A dough mixer's bowl stands on a turning carrier, 280 mm across and 8 mm thick. Three studs under the bowl pass through 20.5 mm holes in it. A part below the carrier must draw the studs down and hold them, turned by hand without tools.

- Studs: on a 115 mm radius, 120 degrees apart. Head 20 mm, neck 12 mm, with a cone between at 30 degrees to the carrier. Seated, the cone is 14 mm across at 2 mm below the carrier.
- Spindle in the centre: 70 mm.
- Guide screws: three 10 mm shoulders on a 65 mm radius, 60 degrees from the studs.
- Lock within 15 to 30 degrees, with some travel left for wear.
- The bowl's rim reaches 240 mm from the axis; hands must reach past it. A column stands at 305 mm, and 25 mm must stay free for fingers. A rubber trim adds 3 mm to the radius.
- Worst pull on one stud: 600 N.
- Flour, dough, wet wiping. 1,000 a year.

This is a large flat washer with three tapering keyholes. I cut it by laser from 2 mm stainless 304 and polish it, since it is wiped daily.

The outside is 542 mm. With trim it reaches 274 mm, so it stands 34 mm beyond the rim for the hand and 31 mm short of the column.

Each keyhole starts with a 23 mm circle that passes the stud's head. Over 20 degrees the slot narrows from 19 to 14 mm and rides up the cone. That is 2.5 mm a side over 40 mm of arc, and on a 30 degree cone it draws the bowl down 1.4 mm. The slope of about 2 degrees does not slip back. Another 4 degrees of slot, down to 13 mm, is left for wear.

The thin sheet is enough because the carrier backs it: the stud pulls only 3.25 mm inside the edge of the carrier's hole. Curved slots of 10.6 mm ride on the guide screws over the same 24 degrees and stop the disc when open. The centre hole clears the spindle by 0.3 mm a side.

The model, in CadQuery:

```python
"""Lock disc. It is drawn locked, with the studs at 90, 210 and 330 degrees; turned clockwise from open, seen from above, its keyholes narrow on the cones of the bowl's studs and draw the bowl down."""

from math import cos, radians, sin
import cadquery as cq

SKIN = 2
DISC_D = 542
STUD_R = 115
STUD_D = 20
GUIDE_R = 65
LOCK_TURN, LOCK_SPARE, LOCK_GRIP, LOCK_RAMP = 20, 4, 7, 2.5  # degrees to lock and for wear; a slot's half width when locked, and what it has lost by then
HEAD_D = 70


def polar(r, angle):
    return r * cos(radians(angle)), r * sin(radians(angle))


def arc_slot(r, start, size, width):
    low, high = r - width / 2, r + width / 2
    middle, end = start + size / 2, start + size
    return (
        cq.Workplane("XY")
        .moveTo(*polar(high, start))
        .threePointArc(polar(high, middle), polar(high, end))
        .tangentArcPoint(polar(low, end), relative=False)
        .threePointArc(polar(low, middle), polar(low, start))
        .tangentArcPoint(polar(high, start), relative=False)
        .close()
        .extrude(-SKIN)
    )


turn = LOCK_TURN + LOCK_SPARE
widths = [(90 - LOCK_TURN + a, LOCK_GRIP + LOCK_RAMP * (1 - a / LOCK_TURN)) for a in (0, LOCK_TURN, turn)]
outer, inner = ([polar(STUD_R + s * half, a) for a, half in widths] for s in (1, -1))
keyhole = (
    cq.Workplane("XY")
    .moveTo(*outer[0])
    .threePointArc(outer[1], outer[2])
    .tangentArcPoint(inner[2], relative=False)
    .threePointArc(inner[1], inner[0])
    .close()
    .extrude(-SKIN)
)
head = cq.Workplane("XY").moveTo(*polar(STUD_R, 90 - LOCK_TURN)).circle(STUD_D / 2 + 1.5).extrude(-SKIN)
guide = arc_slot(GUIDE_R, 30 - LOCK_TURN, turn, 10.6)  # for a guide screw
keyhole = keyhole.union(head).union(guide)

part = cq.Workplane("XY").circle(DISC_D / 2).circle((HEAD_D + 0.6) / 2).extrude(-SKIN)
for angle in (0, 120, 240):
    part = part.cut(keyhole.rotate((0, 0, 0), (0, 0, 1), angle))

result = part
```
